- Lid over an opening in a UAV's back, through which a fuel pump is lifted out.
- The opening is 170 long and 170 wide, centred on the aircraft's middle line. The pump's flange, 130 in diameter, must pass it.
- The skin round it is 1.5 thick aluminium, slightly arched across, and free of other fittings for 60 on every side.
- The lid must keep rain out, and it is opened for pump service only.
- Air may lift it with about 1.5 kPa.
- 24 a year.

Lift is no issue: 1.5 kPa on a lid this size is about 80 N. Sealing is, so the lid has to lie evenly on an arched skin. I stretch 1.21 mm 5052-H32 over a punch that follows the back's curve, offset by 0.4 mm for a bed of sealant. A flat sheet would have to be pulled down by its screws and would gape between them.

The lid is 234 mm square with 14 mm corners, which laps the opening by 32 mm all round. Six M4 screws hold it, three along each side and 103 mm apart. They stand 18 mm outside the opening and 14 mm inside the lid's edge. The 5 mm holes give each screw half a millimetre of play all round, so small errors in the nuts' places don't matter.

None sits on the middle line, where the skin below has its seam.

The part in FreeCAD (millimetres):

```python
"""Pump hatch, drawn where it lies on the aircraft.

x runs aft from the nose tip, y to the right from the middle line, z up from the ground. The opening's middle is at x = 5300, y = 0.
"""

import math
import FreeCAD as App
import Part
from FreeCAD import Vector

LEFT, RIGHT = -1, 1
SIDES = (LEFT, RIGHT)
FAR = 3000  # reach of a cut that goes right through
SKIN = 1.21
SEAL = 0.4
LAP = 18  # from a screw row to the edge of the opening; the lid's own edge lies 4 less outside the row
FUSELAGE = (
    (0, 0, 1020, 1020, 1020, 2.0, 2.0, 0.6), (50, 105, 927, 1150, 1020, 2.0, 2.0, 0.5), (135, 178, 843, 1243, 1020, 2.0, 2.05, 0.4),
    (290, 260, 737, 1378, 1020, 2.05, 2.25, 0.45), (440, 312, 698, 1467, 1020, 2.1, 2.5, 0.6), (600, 349, 694, 1558, 1020, 2.1, 2.7, 0.8),
    (1045, 402, 694, 1742, 1035, 2.15, 3.0, 1), (1400, 417, 694, 1824, 1050, 2.2, 3.1, 1), (1780, 420, 694, 1854, 1060, 2.25, 3.2, 1),
    (2230, 420, 694, 1812, 1075, 2.3, 3.2, 1), (2700, 420, 694, 1708, 1090, 2.45, 3.2, 1), (3120, 420, 694, 1627, 1110, 2.7, 3.2, 1),
    (3450, 420, 694, 1588, 1120, 2.9, 3.2, 1), (3800, 420, 694, 1575, 1130, 3.0, 3.2, 1), (5400, 420, 694, 1574, 1130, 3.0, 3.2, 1),
    (5960, 414, 697, 1572, 1130, 3.0, 3.2, 1), (6600, 378, 735, 1528, 1125, 2.8, 2.9, 1), (7085, 325, 779, 1455, 1112, 2.5, 2.6, 1),
    (7676, 243, 850, 1330, 1090, 2.15, 2.15, 1), (7850, 184, 904, 1272, 1088, 2.0, 2.0, 1), (7940, 106, 982, 1193, 1087, 2.0, 2.0, 1),
    (7975, 0, 1087, 1087, 1087, 2.0, 2.0, 1))
PUMP_HATCH = (5215, 5385, 85)  # over the rear pump: x from, to, half width
HATCH_R = 14


def spread(a, b, count):
    """count even steps from a to b, with both ends."""
    return [a + (b - a) * k / count for k in range(count + 1)]


def slopes(rows):
    rates = [[(v - u) / (b[0] - a[0]) for u, v in zip(a[1:], b[1:])] for a, b in zip(rows, rows[1:])]
    return [rates[0], *([2 * p * q / (p + q) if p * q > 0 else 0 for p, q in zip(a, b)] for a, b in zip(rates, rates[1:])), rates[-1]]


def faired(rows, rates, key):
    """The row at key, on smooth curves that never overshoot the given rows."""
    k = min(max(sum(r[0] <= key for r in rows) - 1, 0), len(rows) - 2)
    h = rows[k + 1][0] - rows[k][0]
    t = (key - rows[k][0]) / h
    return [(1 + 2 * t) * (1 - t) ** 2 * a + t * (1 - t) ** 2 * h * p + t * t * (3 - 2 * t) * b + t * t * (t - 1) * h * q
            for a, b, p, q in zip(rows[k][1:], rows[k + 1][1:], rates[k], rates[k + 1])]


def turn_at(body, x):
    """x as an angle, which closes both ends of a body round."""
    return math.acos(max(-1, min(1, 1 - 2 * (x - body[0][0]) / (body[-1][0] - body[0][0]))))


def control_rows(body, spans=40):
    """A body's rows at even steps of turn_at, as the control points of a fair curve."""
    rows = [(turn_at(body, r[0]), *r[1:]) for r in body]
    rates = slopes(rows)
    even = [faired(rows, rates, t) for t in spread(0, math.pi, spans)]
    inner = [[(8 * b - a - c) / 6 for a, b, c in zip(*even[k - 1:k + 2])] for k in range(1, spans)]
    return [[2 * a - b for a, b in zip(even[0], inner[0])], even[0], *inner, even[-1], [2 * a - b for a, b in zip(even[-1], inner[-1])]]


def station(body, x):
    rows = control_rows(body)
    t = turn_at(body, x) / math.pi * (len(rows) - 3)
    k = min(int(t), len(rows) - 4)
    t -= k
    return [((1 - t) ** 3 * a + (3 * t ** 3 - 6 * t * t + 4) * b + (3 * t + 3 * t * t - 3 * t ** 3 + 1) * c + t ** 3 * d) / 6 for a, b, c, d in zip(*rows[k:k + 4])]


def on_curve(corners, t):
    return Vector(*((1 - t) ** 3 * a + 3 * t * (1 - t) ** 2 * b + 3 * t * t * (1 - t) * c + t ** 3 * d for a, b, c, d in zip(*corners)))


def heading(corners, t):
    return Vector(*((1 - t) ** 2 * (b - a) + 2 * t * (1 - t) * (c - b) + t * t * (d - c) for a, b, c, d in zip(*corners))).normalize()


def curve_through(corners, start, middle, end):
    """A cubic that begins and ends in the same directions as the given one, through three new points."""
    a, b = heading(corners, 0), heading(corners, 1)
    rest, across_both = (middle - (start + end) * 0.5) * (8 / 3), a.cross(b)
    first, last = (rest.cross(w).dot(across_both) / across_both.dot(across_both) for w in (b, a))
    return [start, start + a * first, end - b * last, end]


def where(corners, axis, value):
    """The place on a cubic at which one coordinate has the value."""
    low, high, rising = 0, 1, corners[3][axis] > corners[0][axis]
    for _ in range(32):
        t = (low + high) / 2
        low, high = (t, high) if (on_curve(corners, t)[axis] < value) == rising else (low, t)
    return t


def quarter(body, x):
    """The right upper quarter of a section as a cubic, from the widest line to the centre plane."""
    half, _, crown, mid, above, _, chine = station(body, x)
    pull = (0.5 ** (1 / above) - 0.5) * 8 / 3
    return (x, half, mid), (x, half, mid + (crown - mid) * pull * chine), (x, half * pull, crown), (x, 0, crown)


def normal(body, x, t):
    lengthwise = on_curve(quarter(body, x + 0.2), t) - on_curve(quarter(body, x - 0.2), t)
    return heading(quarter(body, x), t).cross(lengthwise).normalize()


def grown(body, x, out):
    """That quarter, out outside the body."""
    corners = quarter(body, x)
    points = []
    for t in (0, 0.5, 1):
        n = normal(body, x, t)
        points.append(on_curve(corners, t) + Vector(0, n.y, n.z) * (out / (n.y ** 2 + n.z ** 2)))
    return curve_through(corners, *points)


def seat(body, x, y, side):
    """The point on a body's upper surface at x and y, and the direction square to the skin there."""
    corners = quarter(body, x)
    t = where(corners, 1, y)
    p, n = on_curve(corners, t), normal(body, x, t)
    return Vector(p.x, side * p.y, p.z), Vector(n.x, side * n.y, n.z)


def bezier(poles):
    curve = Part.BezierCurve()
    curve.setPoles(poles)
    return curve.toShape()


def strips(form):
    """The sections of a skin as wires."""
    return [Part.Wire([*(bezier(c) for c in outer),
                       Part.LineSegment(outer[-1][-1], inner[-1][-1]).toShape(),
                       *(bezier(c) for c in inner[::-1]),
                       Part.LineSegment(inner[0][0], outer[0][0]).toShape()]) for outer, inner in form]


SCREW_HOLE = 5.0


def pierce(part, seats, diameter, reach=8):
    """Holes square to a skin."""
    return part.cut([Part.makeCylinder(diameter / 2, 2 * reach, p - n * reach, n) for p, n in seats])


def window(x0, x1, y0, y1, radius):
    """An upright block with round corners, from the ground to FAR."""
    block = Part.makeBox(x1 - x0, y1 - y0, FAR, Vector(x0, y0, 0))
    return block.makeFillet(radius, [e for e in block.Edges if e.BoundBox.ZLength > FAR / 2])


def pump_hatch_screws(side):
    x0, x1, half = PUMP_HATCH
    return [seat(FUSELAGE, x, half + LAP, side) for x in spread(x0 - LAP, x1 + LAP, 2)]


def pump_hatch_form():
    def crown(x, out):
        return [[Vector(p.x, side * p.y, p.z) for p in grown(FUSELAGE, x, out)[::-side]] for side in SIDES]

    return [(crown(x, SEAL + SKIN), crown(x, SEAL)) for x in (PUMP_HATCH[0] - 3 * LAP, PUMP_HATCH[1] + 3 * LAP)]


(x0, x1, half), by = PUMP_HATCH, 2 * LAP - 4
lid = Part.makeLoft(strips(pump_hatch_form()), True, True)
lid = lid.common(window(x0 - by, x1 + by, -half - by, half + by, HATCH_R))
lid = pierce(lid, [s for side in SIDES for s in pump_hatch_screws(side)], SCREW_HOLE)

result = lid
Part.show(result)
```
